A wheel of a tracked pool cleaner turns a scrubbing roller through this piece, in sandy water, at 95 rpm and up to 2.2 N m in a jam. The wheel's internal gear has 54 teeth of module 2 and 20°, lies 37 mm off the roller's axis and runs from 152.4 to 168 mm from the machine's centre plane, where a web closes it; its gaps narrow outward by 0.6°. Next inward comes a fixed acetal bearing from 129.3 to 151.7 mm, whose bore widens outward from 24.3 to 24.8 mm, and then the roller, with a square socket from 129 to 116 mm, which narrows from 16.2 mm at its mouth to 15.9 mm at its floor, and a thread for a 4.2 mm screw on the axis, put in from outside. 120,000 a year are wanted.

Gear, journal and drive lie in one line, so one acetal moulding does all three and no joint between them can slip.

An offset of 37 mm gives 17 teeth. Their face is 13 mm wide, which leaves 3 mm to the web. A jam puts 2.2 N m/17 mm = 130 N on a tooth, or about 17 MPa at its root. The teeth taper the same way as the wheel's gaps, to keep 0.4 mm of backlash from end to end.

The journal widens from 24 mm at the roller to 24.5 mm at the teeth, so that it leaves the mould. The bearing's bore widens alike, which keeps 0.3 mm of play from end to end for fine sand and swelling. But acetal wears fast on acetal, and the bearing is acetal too, so its designer is asked to mould it in HDPE, with the same bore of 24.3 to 24.8 mm. The pinion stays acetal, since HDPE yields at about 25 MPa, too near the 17 MPa at the teeth, and its journal suits the new bearing as it is. The inner end is a 16 mm square with 4 mm corners, 13 mm long, which drives the roller. It narrows to 15.7 mm at its tip, as the socket does, so that it goes in to the floor.

A stepped bore runs in from the outer face. It lets the screw's head sit deep inside, clear of the web, and keeps most walls at 2.5 to 3 mm, so that the round parts cool evenly.

CAD program (CadQuery, mm):

```python
"""Brush pinion. Pinion, journal and square drive for one brush half"""

from math import acos, cos, degrees, pi, radians, sin, tan
import cadquery as cq

LOW_DRAFT = tan(radians(0.6))  # teeth, journal and square
MODULE = 2
BRUSH_TEETH = 17
GEAR_IN, GEAR_OUT, BACKLASH = 152, 165, 0.4
CORE_OUT = 129
JOURNAL_R = 12
SQUARE = 16
SOCKET_FLOOR = CORE_OUT - 13


def polar(radius, angle):
    return radius * cos(radians(angle)), radius * sin(radians(angle))


def gear_outline(teeth, root, tip, fatter, grow, z):
    """Involute teeth of 20 degrees, one of them on +X."""
    pitch = MODULE * teeth / 2
    base = pitch * cos(radians(20))
    root, tip = root + grow, tip + grow
    start = max(base, root)
    middle = (start + tip) / 2

    def involute(a):
        return tan(a) - a

    def at(r, side, k):
        half = (pi * MODULE / 2 + fatter + 2.2 * grow) / (2 * pitch) + involute(radians(20)) - involute(acos(min(base / r, 1)))
        return polar(r, 360 * k / teeth + side * degrees(half))

    wire = cq.Workplane("XY", origin=(0, 0, z)).moveTo(*at(root, -1, 0))
    for k in range(teeth):
        if start > root:
            wire = wire.lineTo(*at(start, -1, k))
        wire = (
            wire.threePointArc(at(middle, -1, k), at(tip, -1, k))
            .threePointArc(at(tip, 0, k), at(tip, 1, k))
            .threePointArc(at(middle, 1, k), at(start, 1, k))
        )
        if start > root:
            wire = wire.lineTo(*at(root, 1, k))
        wire = wire.threePointArc(polar(root, 360 * (k + 0.5) / teeth), at(root, -1, k + 1))
    return wire.close().val()


def gear(teeth, root, tip, fatter, z0, z1):
    """Teeth that narrow by their draft from z0 to z1."""
    slim = LOW_DRAFT * abs(z1 - z0) / 2
    return cq.Solid.makeLoft([gear_outline(teeth, root, tip, fatter, grow, z) for z, grow in ((z0, slim), (z1, -slim))], True)


def pinion_teeth(teeth):
    """They narrow outward like the ring gear's gaps, so that the backlash is even across the face."""
    pitch = MODULE * teeth / 2
    return gear(teeth, pitch - 1.25 * MODULE, pitch + MODULE, -BACKLASH / 2, GEAR_IN, GEAR_OUT)


def square_outline(z, radius):
    """The square with its corners rounded; a smaller radius draws all sides inward."""
    return cq.Workplane("XY", origin=(0, 0, z)).rect(SQUARE - 8, SQUARE - 8).offset2D(radius, "arc").val()


def square_end():
    length = CORE_OUT - SOCKET_FLOOR
    return cq.Solid.makeLoft([square_outline(SOCKET_FLOOR, 4 - LOW_DRAFT * length), square_outline(CORE_OUT, 4)], True)


journal_length = GEAR_IN - CORE_OUT
journal = cq.Solid.makeCone(JOURNAL_R, JOURNAL_R + LOW_DRAFT * journal_length, journal_length, cq.Vector(0, 0, CORE_OUT))

brush_pinion_bore = (
    cq.Workplane("XZ")
    .polyline([
        (0, SOCKET_FLOOR + 2.5), (5.4, SOCKET_FLOOR + 2.5), (5.6, CORE_OUT + 2.5), (9.3, CORE_OUT + 2.5), (9.6, GEAR_IN + 2.5),
        (11.6, GEAR_IN + 2.5), (11.8, GEAR_OUT + 1), (0, GEAR_OUT + 1),
    ])
    .close()
    .revolve(360, (0, 0, 0), (0, 1, 0))
)
screw_hole = cq.Workplane("XY", origin=(0, 0, SOCKET_FLOOR)).circle(4.6 / 2).extrude(CORE_OUT - SOCKET_FLOOR)

result = (
    cq.Workplane(obj=pinion_teeth(BRUSH_TEETH))
    .union(cq.Workplane(obj=journal))
    .union(cq.Workplane(obj=square_end()))
    .cut(brush_pinion_bore)
    .cut(screw_hole)
)
```
